This case holds the gears and motor that turn a floor robot's brush roller, at the roller's right end. Origin on the roller's axis, at the inner face of its gear; x forward, y up, z outward. The floor is at y = -18.

- The roller's housing ends in a wall at z = -5.8. It has posts at (-34.5, -2) and (22.3, 2.3), and 3.2 mm holes at (12, 9) and (-13, 7).
- Roller shaft: ball bearing 8 x 16 x 5, z -5.8 to -0.8. Its gear is 22.4 across, z 0 to 3.7.
- Second gear: 30.4 across, z 4.2 to 7.9, on a 2 mm pin at (-3.6, 17.1).
- Motor: 27.7 across, axis at (-7.5, 35.3), face at z = -6.5, boss 10 x 2, two M2.5 threads at radius 8; 0.008 N m.
- A separate cover closes the outer side. A wall stands at z 12.4.
- Hair and grit; the underside meets door sills.
- 60,000 a year.

Two gear centres, a bearing and a motor have to stay in line while the underside scrapes over sills. Glass-filled nylon is stiff and hard enough for both, and one moulding holds all the centres.

The bottom follows the roller's gear as closely as it can: about 0.6 mm inside, a 1.6 mm wall, and 4.5 mm left above the floor. Toward the front it rises 6.2 mm over 16.5 mm, so the case rides up a sill instead of hitting it.

The bearing sits in a bore with eight crush ribs, which take up the scatter of the moulding. The motor screws to a raised pad at z = -6.5, centred by its boss in a 10.1 mm hole. Its screw heads are sunk into the case's floor on the other side.

Two 3 mm pegs enter the housing's holes and set the position, so the two 2.6 mm screws only clamp. Their heads reach 2.45 mm from the screw's axis, but the 0.7 mm radius at the foot of the wall starts at 1.7 mm from the rear screw's axis and 1.8 mm from the front one's, so on the plain floor they wouldn't sit flat. Each head therefore has a round recess, 5.2 mm across at the floor at z = -4. It runs up to the rim and widens by half a degree a side, so that it leaves the mould, and it takes at most 0.2 mm off the wall. The rim ends at z 10.2, above three posts at 8.3. The cover drops inside it, where hair can't catch its edge.

CAD program (build123d, mm):

```python
"""Roller gear case. Its sole shows from below, and ramps up toward the front."""

import math
from build123d import *

THIN = 1.6
DRAFT = 1
COVE = 0.9
TINY, SMALL, MID, LONG = 1.9, 2.2, 2.6, 2.9  # thread-forming screws, which lock themselves
PILOT = {TINY: 1.5, SMALL: 1.7, MID: 2.0, LONG: 2.3}
CLEAR = {SMALL: 2.5, MID: 2.9, LONG: 3.3}
MODULE = 0.7
LEVEL = 4.2
PINION_T = 11
WHEEL_T = 42
ROLLER_PINION_T, ROLLER_T = 20, 30
CASE_FLOOR = (-2.3, -0.5)
CASE_R = 17.4
MOTOR_END_R = 13.5
LEAD_IN = 0.3
MOTOR_SCREW_R, MOTOR_SEAT = 8, 1.5  # the motors' screws carry a locking patch
LONG_SHAFT = 12
ROLLER_D = 36
ROLLER_Y = 18.5
ROLLER_Z = ROLLER_D / 2
DRIVE_X, ROLLER_GEAR_X = (67.5, 83.5), 73.3
ROLLER_DRIVE_SLOPE, ROLLER_CASE_SCREWS = 102, [(-16, 16), (40.8, 20.3)]


def polar(r, degrees, about=(0, 0)):
    return about[0] + r * math.cos(math.radians(degrees)), about[1] + r * math.sin(math.radians(degrees))


def discs(d, points=((0, 0),)):
    with BuildSketch() as sketch:
        with Locations(*points):
            Circle(d / 2)
    return sketch.sketch


def outline(points, r=0):
    """A polygon; a third number in a point, or r, rounds the corner."""
    area = sum(a[0] * b[1] - a[1] * b[0] for a, b in zip(points, points[1:] + points[:1]))
    with BuildSketch() as sketch:
        Polygon(*[p[:2] for p in points[:: 1 if area > 0 else -1]], align=None)
        for p in points:
            if radius := p[2] if len(p) > 2 else r:
                fillet(sketch.vertices().sort_by_distance((p[0], p[1], 0))[0], radius)
    return sketch.sketch


def link(a, b, width):
    with BuildSketch() as sketch:
        with Locations(((a[0] + b[0]) / 2, (a[1] + b[1]) / 2)):
            SlotCenterToCenter(math.dist(a, b), width, rotation=math.degrees(math.atan2(b[1] - a[1], b[0] - a[0])))
    return sketch.sketch


def united(shapes):
    first, *rest = shapes
    return first + rest if rest else first


def coved(plan):
    """The outline with its inside corners rounded."""
    return Sketch([Face(plan.face().outer_wire().offset_2d(COVE).offset_2d(-COVE))])


def drawn(sketch, z0, z1, draft=DRAFT, on=Plane.XY):
    """The sketch drawn from height z0 to z1 of a plane, narrowing by the draft."""
    solids = []
    for face in sketch.faces():
        face = face if face.normal_at().Z > 0 else -face
        solid = Solid.extrude(face, (0, 0, z1 - z0))
        if draft:
            sides = [f for f in solid.faces() if abs(f.normal_at().Z) < 0.5]
            solid = solid.draft(sides, Plane((0, 0, 0), z_dir=(0, 0, z1 - z0)), draft)
        solids.append(solid.moved(on.location * Location((0, 0, z0))))
    return solids


def edges_at(shape, z):
    return shape.edges().filter_by(lambda edge: all(abs((edge @ t).Z - z) < 0.01 for t in (0, 0.5, 1)))


def eased(solid, z, r):
    """The solid with its edges at that height rounded."""
    return solid.fillet(r, edges_at(solid, z))


def pad(sketch, z0, z1, draft=DRAFT, on=Plane.XY):
    add(drawn(sketch, z0, z1, draft, on))


def pocket(sketch, z0, z1, draft=DRAFT, on=Plane.XY):
    add(drawn(sketch, z0, z1, draft, on), mode=Mode.SUBTRACT)


def holes(d, points, z0, z1, on=Plane.XY):
    pocket(discs(d, points), z0, z1, 0, on)


def deep_holes(d, points, mouth, end):
    """Moulded holes that are too deep to go without draft."""
    pocket(discs(d + 0.1, points), mouth, end, 0.5)


def turned(points, at=(0, 0), on=Plane.XY):
    """A solid of revolution about the plane's z axis, from (radius, height) points."""
    return Solid.revolve(Plane.XZ * outline(points).face(), 360, Axis.Z).moved(on.location * Location((*at, 0)))


def lead_in(d, points, mouth, way, on=Plane.XY):
    """Chamfers the mouths of holes that run up from there (way = 1), or down."""
    cone = [(0, mouth), (d / 2 + LEAD_IN, mouth), (d / 2 - 0.1, mouth + way * 2 * LEAD_IN), (0, mouth + way * 2 * LEAD_IN)]
    add([turned(cone, at, on) for at in points], mode=Mode.SUBTRACT)


def ribbed_seat(d, mouth, floor):
    """For a bearing of that diameter: eight crush ribs take up the moulding's scatter."""
    ribs = united([link((0, 0), polar(d, 45 * k), 1.6) for k in range(8)])
    pocket(discs(d - 0.09) + (discs(d + 0.25) - ribs), mouth, floor, 0)
    lead_in(d, [(0, 0)], mouth, math.copysign(1, floor - mouth))


LONG_STOP = CASE_FLOOR[0] + LONG_SHAFT - 2 * LEVEL


class Train:
    """Axes of a spur train, from the output to the motor; stages are (driven teeth, driving teeth)."""

    def __init__(self, stages, directions, out_r=CASE_R):
        self.stages, self.directions, self.axes = stages, directions, [(0, 0)]
        for pair, way in zip(stages, directions):
            self.axes.append(polar(MODULE * sum(pair) / 2, way, self.axes[-1]))
        self.radii = [out_r, *[CASE_R] * (len(stages) - 1), MOTOR_END_R]
        self.motor, self.pins = self.axes[-1], self.axes[1:-1]
        self.motor_screws = [polar(MOTOR_SCREW_R, directions[-1] + turn, self.motor) for turn in (-90, 90)]
        self.ratio = math.prod(driven / driving for driven, driving in stages)
        self.lid_screws, self.feet = [], []

    def beside(self, stage, distance):
        """A point beside the middle of a stage, to its left if the distance is positive."""
        a, b = self.axes[stage : stage + 2]
        return polar(distance, self.directions[stage] + 90, ((a[0] + b[0]) / 2, (a[1] + b[1]) / 2))

    def gears(self, turn=0):
        """The place of each gear, with its teeth in the gaps of the one before."""
        places = [Location((0, 0, 0), turn)]
        for k, ((driven, driving), way) in enumerate(zip(self.stages, self.directions), 1):
            turn = way + 180 + (180 - (turn - way) * driven) / driving
            places.append(Location((*self.axes[k], LEVEL * min(k, len(self.stages) - 1)), turn))
        return places

    def plan(self, inset=0):
        return united([discs(2 * (r - inset), [at]) for at, r in zip(self.axes, self.radii)])

    def with_ears(self, points, width=6.8):
        near = lambda p: min(zip(self.axes, self.radii), key=lambda axis: math.dist(axis[0], p) - axis[1])[0]
        return coved(self.plan() + [link(p, near(p), width) for p in points])


ROLLER = Train([(ROLLER_T, ROLLER_PINION_T), (WHEEL_T, PINION_T)], [ROLLER_DRIVE_SLOPE] * 2, 13.5)
ROLLER_PILOTS = [(12, 9), (-13, 7)]  # from the roller's axis
ROLLER_CASE_AT = [(y - ROLLER_Y, z - ROLLER_Z) for y, z in ROLLER_CASE_SCREWS]
ROLLER_LID_SCREWS = [(-38.5, -7), (17, -3.5), ROLLER.beside(1, 17.4)]
ROLLER_CASE_Z = (DRIVE_X[0] - ROLLER_GEAR_X, DRIVE_X[1] - ROLLER_GEAR_X)
ROLLER_LID_Z, ROLLER_MOTOR_Z = 8.3, LEVEL + LONG_STOP - LONG_SHAFT


def roller_case_plan(inset):
    low = -ROLLER.radii[0] + inset
    sole = outline([(-45 + inset, low + 2, 1), (-38, low), (6 - inset / 5, low), (22.5 - inset, low + 6.2 - inset / 3, 1), (23 - inset, -5 + inset / 2), (26.6 - inset, -1.5 + inset / 2), (26.6 - inset, 7 - inset, 3), (0, 14 - inset), (-22 + inset / 4, 2.2 - inset), (-45 + inset, 2.2 - inset, 3)])
    return sole + united([discs(2 * (r - inset), [at]) for at, r in zip(ROLLER.axes[1:], (CASE_R + 0.3, MOTOR_END_R))]) + discs(2 * (16.8 - inset), [ROLLER.beside(1, 4.6)])


under, top = ROLLER_CASE_Z
with BuildPart() as part:
    pad(roller_case_plan(0), under, top)
    add(eased(drawn(roller_case_plan(THIN - 0.05), top, under + 1.8)[0], under + 1.8, 0.7), mode=Mode.SUBTRACT)
    pad(discs(19.6), under + 1, -0.8)
    pad(discs(5.4, ROLLER.pins), under + 1, -0.2)
    pad(discs(5.4, ROLLER_LID_SCREWS), under + 1, ROLLER_LID_Z)
    pad(link(ROLLER_LID_SCREWS[2], ROLLER.beside(1, 22), 5.4) & roller_case_plan(0.6), under + 1, ROLLER_LID_Z)
    pad(discs(22, [ROLLER.motor]), under, ROLLER_MOTOR_Z, 0)
    pad(discs(3, ROLLER_PILOTS), under, under - 1.2, 0)  # enter the housing's end wall
    pad(discs(3, ROLLER_PILOTS), under - 1.2, under - 1.8, 30)
    ribbed_seat(16, -0.8, under)
    holes(1.98, ROLLER.pins, under + 1.6, 0)
    lead_in(1.98, ROLLER.pins, -0.2, -1)
    deep_holes(PILOT[SMALL], ROLLER_LID_SCREWS, ROLLER_LID_Z, under)
    holes(10.1, [ROLLER.motor], ROLLER_MOTOR_Z, 0)
    holes(2.8, ROLLER.motor_screws, ROLLER_MOTOR_Z, 0)
    holes(5.4, ROLLER.motor_screws, ROLLER_MOTOR_Z + MOTOR_SEAT, 0)
    holes(CLEAR[MID], ROLLER_CASE_AT, under, under + 1.8)
    pocket(discs(5.45, ROLLER_CASE_AT), top, under + 1.8, 0.5)  # 5.2 at the floor: the screws' heads clear the radius at the foot of the wall

result = part.part
```
